After a battery loss, a technician turns three joints of a robot arm back to zero by eye. Each joint needs an indicator on one link that shows a 4 mm drilled mark on the next.

Take the line through two M4 threads, 20 mm apart, as datum. They sit in a flat pad 44 mm wide that reaches 10 mm to each side of that line. The mark lies 97 mm from the line, square to it and midway between the threads. Measured from the pad's face, it is 7 mm below on the first joint, 1 mm above on the second and 9 mm below on the third. There it lies at the bottom of a recess 59 mm deep, whose wall stands only 5 to 7 mm above the pad's face. On two of the joints it is in a face that stands across the indicator's path and sweeps past, so nothing may touch that face.

The reading must be good to 2.4 mm sideways, half a motor turn at the most sensitive joint. There is no load beyond a knock from a sleeve or a cloth. Expect spray and dust. Yearly need: 4,500.

A flat arrow does this job on the first two joints, and on the third once its pad and mark are moved as asked below. It is laser cut from 1.9 mm galvanised sheet, which needs no paint, and tumbled because hands come near it.

The foot is 44 mm wide, as wide as the pad. From 12 mm past the screw line it tapers to a 3 mm tip, slightly narrower than the 4 mm mark, so the eye can centre one on the other. The tip ends at 88 mm and leaves 9 mm to the passing face.

The two 4.5 mm holes give each M4 screw 0.25 mm of play. Over a 20 mm pitch that can swing the tip by 0.25 / 10 × 88 = 2.2 mm, nearly the whole allowance. The pointer must therefore be lined up with its mark at the true zero before the screws are tightened.

On the third joint the arrow can't be read against a mark at the bottom of the recess. The recess lets the eye in only from behind the arrow, which then hides the mark 9 mm below it. The whole mark shows only from about 16° to one side, and over the 9 mm between tip and face that misreads by 9 × tan 16° = 2.6 mm, more than the 2.4 mm allowed. The same pointer serves if both pad and mark move, which is asked of the castings' designers before anything is poured. The arm housing's designer is asked to set the pad, which is cast on, 59 mm further back from the recess. The housing is slimmer there, over 10 mm below the pad's face at the pad's corners, so the pad must be at least 13 mm deep to root in it. The lower arm's designer is asked to put the mark at the recess's rim, 12 mm above the pad's face and again 97 mm from the screw line.

The mark's lower edge then stands 12 - 2 - 1.9 = 8 mm above the arrow's upper face, so the whole mark shows from straight behind. The tip still ends 9 mm short of the passing face. An eye 14° to one side misreads by 9 × tan 14° = 2.2 mm, which is within the allowance.

CAD program (OpenSCAD, mm):

```openscad
// Long pointer.

$fn = 96;

CLEAR_HOLE = 4.5;  // for M4
POINTER_SHEET = 1.9;
POINTER_WIDE = 44;
POINTER_PITCH = 20;
POINTER_FOOT = 8;
LONG_POINTER = 88;

eps = 0.01;

module pointer_edge(long) {
    corner = 3;
    tip = 1;        // rounding at the tip
    tip_half = 1.5; // half the tip's width
    shoulder = POINTER_FOOT + 4;
    slope = atan((POINTER_WIDE / 2 - tip_half) / (long - shoulder));

    hull()
        for (side = [-1, 1]) {
            for (x = [-POINTER_FOOT + corner, shoulder - corner * tan(slope / 2)])
                translate([x, side * (POINTER_WIDE / 2 - corner)])
                    circle(corner);
            translate([long - tip, side * (tip_half - tip * tan((90 - slope) / 2))])
                circle(tip);
        }
}

module pointer(long, thick) {
    difference() {
        linear_extrude(thick)
            pointer_edge(long);
        for (side = [-1, 1])
            translate([0, side * POINTER_PITCH / 2, -eps])
                cylinder(d = CLEAR_HOLE, h = thick + 2 * eps);
    }
}

pointer(LONG_POINTER, POINTER_SHEET);
```
